A sheet-metal skirt surrounds the electric heater under a vacuum pump, so that nobody touches it. What is missing is the piece that hangs this skirt on the pump. Datum: the pump's axis and the skirt's top edge.

The pump's body is a mild steel tube, 230 mm outside. The skirt is a 304L tube, 248 mm outside with a 2 mm wall and 108 mm long; with its terminal block it weighs about 1.4 kg. It must hang concentric with the pump. A side pipe leaves the body with its underside 15 mm above the skirt's edge, and the plug of an oil filler comes within 150 mm of the axis. The heating plate below runs at up to 330 °C, and the joint must survive years of heating and cooling. 30 a year.

The gap between pump and skirt is only 7 mm wide, so a flat ring bridges it. Nothing on the ring locates the skirt, which is set concentric when it is welded. It is laser-cut from 3 mm 304L, the same metal as the skirt, and needs no paint so close to the heater.

The bore is 230.2 mm, 0.1 mm of play all round on the pump's tube, which is enough to slide it up and weld it. The outside is 272 mm. The skirt butts against the underside, and the ring stands out 12 mm beyond it, which leaves a ledge for the weld on the outside where a torch can reach.

The skirt's weight is a small load: 14 N spread round the whole circle. Heat loads the joint far more: from 20 to 200 °C the 304L ring grows 0.2 mm more across its bore than the pump's mild steel. Even if that brings the ring to its yield of about 200 MPa, its section of 63 mm² pulls with 110 N on each millimetre of the weld, which is 52 MPa in a 3 mm fillet. So the ring is welded to the pump with such a fillet all round, and with 309L filler, as plain 308L can turn brittle on mild steel and crack. At 3 mm thick the ring stays 12 mm below the side pipe and 14 mm inside the filler's plug.

CAD program (build123d, mm):

```python
"""Skirt ring."""

from build123d import *

STACK_R = 115
SKIRT_RING_R = 136
ADD = Mode.ADD


def outline(points, plane=Plane.XY, r=0):
    with BuildSketch(plane) as sketch:
        Polygon(*points, align=None)
        if r:
            fillet(sketch.vertices(), r)
    return sketch.sketch


def turn(profile, place=Location(), mode=ADD):
    """Revolves (r, z) points about the z axis of place."""
    plane = Plane(place)
    revolve(outline(profile, Plane(place * Plane.XZ.location)), Axis(plane.origin, plane.z_dir), mode=mode)


def ring(outer, inner, zs, mode=ADD):
    turn([(inner / 2, zs[0]), (outer / 2, zs[0]), (outer / 2, zs[1]), (inner / 2, zs[1])], mode=mode)


outer = 2 * SKIRT_RING_R
inner = 2 * STACK_R + 0.2
length = 3

with BuildPart() as part:
    ring(outer, inner, (0, length))

result = part.part
```
